- Sets engraving depth: turned by fingers, it moves a nose that rides on the work, relative to the cutter.
- Steps of 0.03 mm or finer, felt as clicks.
- Datum: the ring's lower face, z up.
- Above: a spindle tube with a 3/4-40 outside thread (19.05 mm, pitch 0.635), 8.5 long, lower end at z 13; a 22.2 mm shoulder begins at z 23.
- Click spring: a leaf on the tube with a tongue 0.9 to 1.2 wide. At rest its back is 10.5 from the axis, its tip at z 17. It must ride up by itself as the ring is screwed on.
- Below: a nose with a flange 16 mm wide, held against the lower face by a ring nut, M19 × 0.75, that reaches up to z 5.7.
- A 4.37 mm cutter spins through the middle, and chips gather round it.
- Load 51 N upward. 400 yearly.

The thread on the tube gives 0.635 mm a turn, so 25 notches make clicks of 0.0254 mm. I turn the ring from stainless and mill the notches into its rim.

The outside is 22.6. Each notch is a 2 mm round cut centred 11.6 from the axis, so it opens to the outside and its floor lies at 10.6. The tongue settles on both flanks without play, and 1.07 mm of wall remains to the thread. The notches run 7 mm down from the top, below the tongue's tip. A 1.1 mm chamfer brings the top edge in to 10.2 from the axis, just under the resting leaf, so it lifts the leaf as the ring goes on.

The ring is 21 high. Its inner thread starts at z 12, above a relief. Below that a 12 mm bore leaves room round the cutter, and a slit 1.5 high at z 7.5 lets chips out. The lower end is a 6 mm spigot with the ring nut's thread.

The model, in CadQuery:

```python
"""Micrometer ring."""

import cadquery as cq

MICRO_THREAD = 19.05
MICRO_CLICKS = 25
MICRO_D = 22.6
MICRO_LONG = 21
MICRO_SPIGOT = 6
MICRO_BORE = 12
NOTCH_R = 11.6
NOTCH_D = 2
RETAINER_THREAD = 19


def turned(profile):
    """A body round the z axis from (diameter, z) points."""
    return (
        cq.Workplane("XZ")
        .polyline([(d / 2, z) for d, z in profile])
        .close()
        .revolve(360, (0, 0), (0, 1))
    )


MICRO_WELL, MICRO_NOTCH, CHIP_SLOT = 10.5, 7, (7.5, 1.5, 5.5)  # chip slot: its floor, height and distance from the axis
MICRO_RAMP = 1.1  # lifts the click spring's leaf as the ring is screwed on


def micrometer_profile():
    spigot, bore = RETAINER_THREAD, MICRO_BORE
    return [(bore, 0), (spigot - 1, 0), (spigot, 0.5), (spigot, MICRO_SPIGOT - 1.5), (spigot - 1.1, MICRO_SPIGOT - 1.5), (spigot - 1.1, MICRO_SPIGOT), (MICRO_D, MICRO_SPIGOT), (MICRO_D, MICRO_LONG - MICRO_RAMP),
            (MICRO_D - 2 * MICRO_RAMP, MICRO_LONG), (MICRO_THREAD, MICRO_LONG), (MICRO_THREAD, MICRO_WELL + 1.5), (MICRO_THREAD + 0.2, MICRO_WELL + 1.5), (MICRO_THREAD + 0.2, MICRO_WELL), (bore, MICRO_WELL)]


floor, height, reach = CHIP_SLOT
notches = (
    cq.Workplane("XY", origin=(0, 0, MICRO_LONG))
    .polarArray(NOTCH_R, -90, 360, MICRO_CLICKS)
    .circle(NOTCH_D / 2)
    .extrude(-MICRO_NOTCH)
)
chip_slot = cq.Workplane("XY", origin=(0, -MICRO_D, floor)).box(
    2 * MICRO_D, MICRO_D - reach, height, centered=(True, False, False)
)

result = turned(micrometer_profile()).cut(notches).cut(chip_slot)
```
